At the far end of a measuring arm's carbon tube, 50 mm outside and 46 inside, this part holds the hollow shaft of the next rotary joint, in line with the tube. From the tube's end face, the shaft's collar must rest 35 mm further out; behind it the shaft has a spigot of 19.9 mm, 24 long, and leads leave through its middle. On the way the link passes a fixed ring with a 54 mm bore, which begins 9 mm from the tube's end and reaches past the collar. The link floats on soft mounts and needs at least 4 mm of room all round in that ring. Bending here is about 2 N m, with no play allowed. Two links a machine make 40 a year.

The tube itself would have only 2 mm of room in the ring, so it must end before it, and something slimmer must go through. The plug therefore has a neck of 32 mm diameter and 32 length, which leaves 11 mm all round.

At the tube's end a flange, 50 mm across and 3 thick, gives the tube a stop; with the neck it makes the 35 mm. Inside the tube a 45.9 mm plug, 22 long, leaves 0.05 mm all round for epoxy.

A 20 mm bore runs through the whole length. The shaft's spigot is bonded in its outer end, and the leads go on through the rest. The neck's wall is 6 mm, ample for 2 N m.

It is turned from 6061-T6 in two chuckings.

CAD program (FreeCAD, mm):

```python
"""Tube plug. Its neck leaves the link room to float in the fixed ring. z = 0 is the flange's outer face, with the neck upward; the tube's end face lies at z = -3."""

import FreeCAD as App
import Part
from FreeCAD import Vector

INNER_D = 50
INNER_BORE = 46
BOND = 0.1

CARTRIDGE = dict(bearing=(20, 32, 7))
PLUG_LENGTH = 22
PLUG_FLANGE = 3
PLUG_NECK = (32, 32)


def section(points, lead_in=0.5):
    """Half the section of a turned piece from (diameter, z) corners, anticlockwise; outer corners get a lead-in chamfer."""
    spots, edge = [Vector(d / 2, 0, z) for d, z in points], []
    for before, here, after in zip(spots[-1:] + spots, spots, spots[1:] + spots[:1]):
        back, on = before - here, after - here
        size = min(lead_in, back.Length / 4, on.Length / 4)
        if here.x and size >= 0.25 and abs(back.dot(on)) < 1e-6 and on.cross(back).y < 0:
            edge += [here + back * (size / back.Length), here + on * (size / on.Length)]
        else:
            edge.append(here)
    return Part.Face(Part.makePolygon(edge + edge[:1]))


def turned(points, lead_in=0.5):
    return section(points, lead_in).revolve(Vector(0, 0, 0), Vector(0, 0, 1), 360)


bore = INNER_BORE
d = CARTRIDGE["bearing"][0]
length = PLUG_LENGTH
neck = PLUG_NECK

top = [(neck[0], 0), neck, (d, neck[1])]

result = turned([(d, -PLUG_FLANGE - length), (bore - BOND, -PLUG_FLANGE - length), (bore - BOND, -PLUG_FLANGE), (INNER_D, -PLUG_FLANGE), (INNER_D, 0), *top])
Part.show(result)
```
